We need a pinion for the servo motor that swings a heavy robot about its base, 400 a year. It drives a hardened spur wheel of 112 teeth, module 2, 20° pressure angle, at 140 mm centres, and must reduce the speed four to one.

Take the motor's mounting face as datum. The shaft is 35 mm in diameter, with a shoulder at 10 mm and its end at 60. Its key is 10 wide and stands 3 proud, and the end is tapped M8. The wheel's teeth lie from 42 to 62 mm.

The motor gives 35 N m for good and about 65 N m at peak, in both directions, at up to 3,000 rpm. The gears run in grease. The drive reverses all day, so play matters, but the gears must never bind.

Four to one against 112 teeth gives 28 teeth, and the 140 mm centres agree. At peak the tooth force is 65 / 0.028 = 2.3 kN. Over the wheel's 20 mm face that bends a tooth by about 2,300 / (20 × 2 × 0.35) = 165 MPa. That is modest for 16MnCr5, which I case-harden and grind because the flanks reverse under load all day.

The teeth are 22 wide and cover the wheel's 20. A plain hub, 48 across and 30 long, carries them out from the shaft's shoulder. It is smaller than the 51 mm root circle, so the hob runs out freely. The whole pinion is 52 long and ends 2 mm beyond the shaft, so a washer under the end screw can clamp it.

The keyway is centred under a tooth. Its corners leave 4.1 mm to the root circle, and 2.6 in the hub. Each tooth is 0.12 thinner than half the pitch, for running play.

The part in CadQuery (millimetres):

```python
"""Swing pinion. z = 0 is the hub's end on the shaft's shoulder, 10 mm from the motor's mounting face; z runs toward the shaft's end."""

import math
import cadquery as cq

LEAD_IN = 0.8
shaft, key, key_rise = 35, 10, 3
MODULE, BACKLASH = 2, 0.12
TEETH_1 = (112, 28)
PINION_1 = (22, 48, 52)


def gear_outline(teeth, z):
    """Involute teeth of 20 degrees, the first centred on +x."""
    pitch_r, angle = MODULE * teeth / 2, math.radians(20)
    base, root, tip = pitch_r * math.cos(angle), pitch_r - 1.25 * MODULE, pitch_r + MODULE
    involute = lambda a: math.tan(a) - a
    half = lambda r: (math.pi * MODULE / 2 - BACKLASH) / (2 * pitch_r) + involute(angle) - involute(math.acos(min(base / r, 1)))
    at = lambda r, a: (r * math.cos(a), r * math.sin(a))
    outline = cq.Workplane("XY", origin=(0, 0, z))
    for k in range(teeth):
        middle = k * math.tau / teeth
        start = at(root, middle - half(root))
        outline = outline.lineTo(*start) if k else outline.moveTo(*start)
        outline = (
            outline
            .threePointArc(at(pitch_r, middle - half(pitch_r)), at(tip, middle - half(tip)))
            .lineTo(*at(tip, middle + half(tip)))
            .threePointArc(at(pitch_r, middle + half(pitch_r)), at(root, middle + half(root)))
        )
    return outline.close()


def pinion_profile(teeth, sizes, shaft):
    width, hub, length = sizes
    tip, bore = MODULE * (teeth + 2) / 2, shaft / 2
    return [(bore, 0), (hub / 2, 0), (hub / 2, length - width), (tip, length - width), (tip, length - LEAD_IN), (tip - LEAD_IN, length), (bore, length)]


teeth = TEETH_1[1]
sizes = PINION_1

blank = cq.Workplane("XZ").polyline(pinion_profile(teeth, sizes, shaft)).close().revolve(360, (0, 0, 0), (0, 1, 0))
toothed = gear_outline(teeth, -1).extrude(sizes[2] + 2)
keyway = cq.Workplane("XY").box(shaft / 2 + key_rise + 0.3, key, sizes[2], centered=(False, True, False))

result = blank.intersect(toothed).cut(keyway)
```
